- Closes a reversible vane air motor at its spinner end, and carries bearing and seals. Datum: the motor-side face, z = 0, on the spin axis.
- Body: 115 mm drum; eight M5 threads on radius 50.5, from 22.5 degrees; 5 mm dowels at 0 and 180 degrees, same radius, standing 8 mm proud. Their spacing may stray. The rotor's 0.08 mm gap lies at 270 degrees.
- Shaft: 44 mm at the face.
- Bearing 40 × 62 × 12, floating, from z = 6, on a 2 mm wave washer.
- Air seal 48 × 65 × 8 (up to 0.3 wider), held against 3 bar; outside it a grease room and a wiper 48 × 68 × 7.
- The spinning hub's skirt, 76 mm bore, starts at z = 38; its floor is at 43.
- The other end plate has 6 bar grooves under the vanes, radius 24.5 to 28.5, 12 to 141 degrees either side of 270. End thrust must balance.
- Gritty mortar outside. 25 a year.

All the seats must share one axis, so the plate is turned from cast iron with bores that grow outward: 62 mm for the bearing, 65 for the air seal and 68 for the wiper. Everything goes in from the front. The inner face is ground, because the rotor runs close to it, and the outside is nickel coated.

A 4 mm wall with a 44.4 mm bore backs the wave washer. The circlip groove stands 0.3 mm off the seal's nominal width, for a wide one. The grease hole enters at the groove's outer edge, so grease lifts the wiper's lip and drives grit out.

The disc is 37 mm thick. A 74 mm collar rises 4 mm more and overlaps the hub's skirt by 3 mm, with 1 mm of gap around it.

Mirrored grooves, 2 mm deep, balance the air's push on the rotor. One dowel has a round hole. The other has a 6 × 5.02 mm slot pointing at it: the spacing may stray, yet both locate the plate towards the seal line.

CAD program (FreeCAD, mm):

```python
"""Front plate."""

import math
import FreeCAD as App
import Part
from FreeCAD import Vector

DRUM_D, EDGE, RIM = 115, 0.5, 1.5  # EDGE, RIM: chamfers
SCREW_R = 50.5
SCREWS = 8
SCREW_HOLE = 5.5
SCREW_SINK_D = 9.5
SCREW_SINK = 5
SINK_EDGE = 0.3  # chamfer at the counterbores' mouths
FRONT_T = 37
SLOT_FLOOR = 24.5
DOWEL_D = 5
DOWEL_DEPTH = 9
DOWEL_ANGLES = (0, 180)
DOWEL_SLOT_L, DOWEL_SLOT_W = 6, 5.02  # an end plate has a reamed hole for the right dowel, and for the left a slot, a slip fit, that points at that hole
SEAL_ANGLE = 270  # where the rotor comes closest to the bore
KIDNEY_W = 4
KIDNEY_DEPTH = 2
KIDNEY_SPAN = (12, 141)
BEARING_D = 62
PLATE_WALL = 4
PLATE_BORE = 44.4
FRONT_SEAL_D, FRONT_SEAL_W, FRONT_SEAL_IN = 65, 8, 19.5
CIRCLIP_T, CIRCLIP_GROOVE_D, CIRCLIP_GROOVE_W = 2.5, 68, 2.65  # DIN 472, 65
SEAL_OVER = 0.3  # a PTFE seal's case may be so much wider than its name (ISO 16589); a circlip's groove stands off by this for each seal under it
WIPER_D, WIPER_W = 68, 7
MAZE_D = 74
MAZE_L = 4
GREASE_HOLE = 2.5
NIPPLE_ANGLE = 180
NIPPLE_D = 6
NIPPLE_DRILL = 10
SCREW_ANGLES = [(k + 0.5) * 360 / SCREWS for k in range(SCREWS)]
FRONT_DOWELS = dict(zip(("hole", "slot"), DOWEL_ANGLES))
KIDNEY_R = SLOT_FLOOR + KIDNEY_W / 2
KIDNEYS = [sorted(SEAL_ANGLE + side * past for past in KIDNEY_SPAN) for side in (-1, 1)]
CIRCLIP_IN = FRONT_SEAL_IN + FRONT_SEAL_W + SEAL_OVER
WIPER_IN = FRONT_T + MAZE_L - WIPER_W
GREASE_AT = CIRCLIP_IN + CIRCLIP_T + 0.5


def steps(*rows):
    """A turned face from rows of (diameter, from, to), each with chamfers at its two ends if it has any."""
    return [corner for d, z0, z1, *c in rows for corner in ((d, z0, c[0] if c else 0), (d, z1, c[1] if c else 0))]


FRONT_PLATE = steps((DRUM_D, 0, FRONT_T, EDGE, RIM), (MAZE_D, FRONT_T, FRONT_T + MAZE_L, 0, EDGE)), steps(
    (PLATE_BORE, 0, PLATE_WALL, 0.2, 0),
    (BEARING_D, PLATE_WALL, FRONT_SEAL_IN, 0, EDGE),
    (FRONT_SEAL_D, FRONT_SEAL_IN, WIPER_IN, 0, EDGE),
    (WIPER_D, WIPER_IN, FRONT_T + MAZE_L, 0, EDGE))


def contour(outside, inside):
    """The corners of a turned section, up the outside and back down the inside, with their chamfers."""
    loop = [(Vector(d / 2, 0, z), c) for d, z, c in outside + inside[::-1]]
    corners = []
    for k, (point, c) in enumerate(loop):
        beside = loop[k - 1][0], loop[(k + 1) % len(loop)][0]
        corners += [point + (other - point).normalize() * c for other in beside] if c else [point]
    return corners


def section(outside, inside):
    corners = contour(outside, inside)
    return Part.Face(Part.makePolygon(corners + corners[:1]))


def polar(radius, angles, z=0):
    return [Vector(radius * math.cos(math.radians(a)), radius * math.sin(math.radians(a)), z) for a in angles]


def radial(angle, d, depth, z):
    """A hole into the side of the drum, from its floor outward."""
    return Part.makeCylinder(d / 2, depth + 1, polar(DRUM_D / 2 - depth, [angle], z)[0], polar(1, [angle])[0])


def kidneys():
    """Two grooves at the floors of the rotor's vane slots; air reaches them through the slots, from the other end plate's grooves. Both end plates have them, so the air doesn't push the rotor along."""
    grooves = []
    for start, end in KIDNEYS:
        angles = (start, (start + end) / 2, end)
        inner = polar(KIDNEY_R - KIDNEY_W / 2, angles)
        outer = polar(KIDNEY_R + KIDNEY_W / 2, angles)
        first, last = polar(KIDNEY_R, (start, end))
        first_tip = first + polar(KIDNEY_W / 2, [start - 90])[0]
        last_tip = last + polar(KIDNEY_W / 2, [end + 90])[0]
        arcs = [
            Part.Arc(*outer),
            Part.Arc(outer[2], last_tip, inner[2]),
            Part.Arc(*inner[::-1]),
            Part.Arc(inner[0], first_tip, outer[0])]
        face = Part.Face(Part.Wire([arc.toShape() for arc in arcs]))
        grooves.append(face.extrude(Vector(0, 0, KIDNEY_DEPTH)))
    return grooves


def dowel_slot(angle):
    """It keeps the plate from turning about the other dowel, and leaves their distance free. Across it, towards the seal line, both dowels locate."""
    r = DOWEL_SLOT_W / 2
    x = DOWEL_SLOT_L / 2 - r
    outline = [
        Part.LineSegment(Vector(-x, -r, 0), Vector(x, -r, 0)),
        Part.Arc(Vector(x, -r, 0), Vector(x + r, 0, 0), Vector(x, r, 0)),
        Part.LineSegment(Vector(x, r, 0), Vector(-x, r, 0)),
        Part.Arc(Vector(-x, r, 0), Vector(-x - r, 0, 0), Vector(-x, -r, 0))]
    slot = Part.Face(Part.Wire([line.toShape() for line in outline])).extrude(Vector(0, 0, DOWEL_DEPTH))
    slot.translate(Vector(SCREW_R, 0, 0))
    slot.rotate(Vector(0, 0, 0), Vector(0, 0, 1), angle)
    return slot


plate = section(*FRONT_PLATE).revolve(Vector(0, 0, 0), Vector(0, 0, 1), 360)
plate = plate.cut(Part.makeCylinder(CIRCLIP_GROOVE_D / 2, CIRCLIP_GROOVE_W, Vector(0, 0, CIRCLIP_IN)))
for groove in kidneys():
    plate = plate.cut(groove)
for at in polar(SCREW_R, SCREW_ANGLES):
    plate = plate.cut(Part.makeCylinder(SCREW_HOLE / 2, FRONT_T, at))
    plate = plate.cut(Part.makeCylinder(SCREW_SINK_D / 2, SCREW_SINK, at + Vector(0, 0, FRONT_T - SCREW_SINK)))
    plate = plate.cut(Part.makeCone(
        SCREW_SINK_D / 2 - SINK_EDGE, SCREW_SINK_D / 2 + SINK_EDGE, 2 * SINK_EDGE, at + Vector(0, 0, FRONT_T - 2 * SINK_EDGE)))
plate = plate.cut(Part.makeCylinder(DOWEL_D / 2, DOWEL_DEPTH, polar(SCREW_R, [FRONT_DOWELS["hole"]])[0]))
plate = plate.cut(dowel_slot(FRONT_DOWELS["slot"]))
# Grease goes in between the air seal and the wiper, lifts the wiper's lip, and drives the grit out from under the hub's skirt
plate = plate.cut(radial(NIPPLE_ANGLE, NIPPLE_D, NIPPLE_DRILL, GREASE_AT))
plate = plate.cut(radial(NIPPLE_ANGLE, GREASE_HOLE, DRUM_D / 3, GREASE_AT))

result = plate
Part.show(result)
```
